Make the motor's gear for the gripper's turning head, and let it carry the end stop, so that the head can't wind up its cable.

The housing's top face is the datum. The motor shaft comes down from above to 1 mm over it; it is 4 mm across with a flat 1.6 mm from its axis. The motor's plate begins at 12 mm. The head's brass gear has 36 teeth of module 0.5, at 20 mm distance, with its teeth from 1 to 5 mm.

In the housing's face an arc-shaped groove, 4 mm wide and 3.5 deep, runs round the motor's axis at 7.5 mm radius. A 3 × 8 mm dowel pin is to run in it. The head swings ±185° and homes against the groove's ends. Torque at the head peaks at 0.6 N·m. Yearly need: 200.

At 20 mm and module 0.5 the mate's 36 teeth leave 44 for this gear. That is what makes the stop possible: 370° at the head is 370 × 36/44 = 303° here, less than a turn, so one pin in one arc stops both ends.

At the stop this gear sees 0.6 × 44/36 = 0.73 N·m, or 98 N on the pin at 7.5 mm. The pin is held only by the 4 mm face width and loaded some 2.5 mm below it, which presses the hole's edge with about 60 MPa. Stainless steel holds that press fit under repeated homing. The hole is 2.98 mm, and 1.4 mm remains to the tooth roots.

The hub is 11 mm across, so the pin's hole just clears it, and 6 mm high, ending 1 mm below the motor's plate. An M3 set screw in it bears on the shaft's flat. The blank is turned and reamed to 4.02 mm, then hobbed.

The part in build123d (millimetres):

```python
"""Turn pinion. The z axis is the motor's axis, pointing up; the housing's top face lies at z = 486."""

import math
from build123d import *

PRESS = -0.02
MODULE = 0.5
TURN_TEETH = 44
BACKLASH = 0.05
TOOTH = math.pi * MODULE
WRIST_Z = (470, 486)
TURN_PIN = (3, 8)
TURN_PIN_R = 7.5
GEAR_Z = (WRIST_Z[1] + 1, WRIST_Z[1] + 5)
GEAR_HUBS = (16, 11)
GEAR_HUB = 6
GEAR_BORES = (10, 4.02)
RIGHT = (1, 0, 0)
LEFT = (-1, 0, 0)
REAR = (0, 1, 0)
UP = (0, 0, 1)
ADD, CUT = Mode.ADD, Mode.SUBTRACT
ON_AXIS = (Align.CENTER, Align.CENTER, Align.MIN)


def rods(points, way, d, length, mode=ADD):
    with Locations(*[Plane(p, z_dir=way).location for p in points]):
        Cylinder(d / 2, length, align=ON_AXIS, mode=mode)


def drill(points, way, d, depth):
    rods(points, way, d, depth, CUT)


def across(axis, at):
    """The sketch plane across an axis; its coordinates are the other two, in the order x, y, z."""
    return {"x": Plane.YZ.offset(at), "y": Plane.XZ.offset(-at), "z": Plane.XY.offset(at)}[axis]


def push(sketch, axis, span, mode=ADD):
    extrude(across(axis, span[0]) * sketch, span[1] - span[0], dir={"x": RIGHT, "y": REAR, "z": UP}[axis], mode=mode)


def outline(points):
    """A polygon; a third number rounds that corner."""
    with BuildSketch(mode=Mode.PRIVATE) as s:
        Polygon(*[p[:2] for p in points], align=None)
        for u, v, r in [p for p in points if len(p) == 3]:
            fillet(s.vertices().sort_by_distance((u, v, 0))[0], r)
    return s.sketch


def slab(axis, span, points, mode=ADD):
    push(outline(points), axis, span, mode)


def gear(teeth, span):
    """Involute teeth of 20 degrees, one of them on +x."""
    pitch = MODULE * teeth / 2
    base, root, tip = pitch * math.cos(math.radians(20)), pitch - 1.25 * MODULE, pitch + MODULE
    involute = lambda r: math.tan(a := math.acos(min(base / r, 1))) - a
    flank = [(r, (TOOTH / 2 - BACKLASH) / (2 * pitch) + involute(pitch) - involute(r)) for r in (root, pitch - 0.3, pitch, tip)]
    spot = lambda r, a: (r * math.cos(a), r * math.sin(a))
    turns = [2 * math.pi * k / teeth for k in range(teeth)]
    slab("z", span, [spot(r, t + s * a) for t in turns for s in (-1, 1) for r, a in flank[::-s]])


def turn_gear(teeth, hub_d, bore):
    gear(teeth, GEAR_Z)
    rods([(0, 0, GEAR_Z[1])], UP, hub_d, GEAR_HUB)
    drill([(0, 0, WRIST_Z[1])], UP, bore, GEAR_Z[1] + GEAR_HUB - WRIST_Z[1])
    drill([(hub_d / 2, 0, GEAR_Z[1] + GEAR_HUB / 2)], LEFT, 3, hub_d / 2)


with BuildPart() as p:
    turn_gear(TURN_TEETH, GEAR_HUBS[1], GEAR_BORES[1])
    drill([(TURN_PIN_R, 0, GEAR_Z[0])], UP, TURN_PIN[0] + PRESS, GEAR_Z[1] - GEAR_Z[0])

result = p.part
```
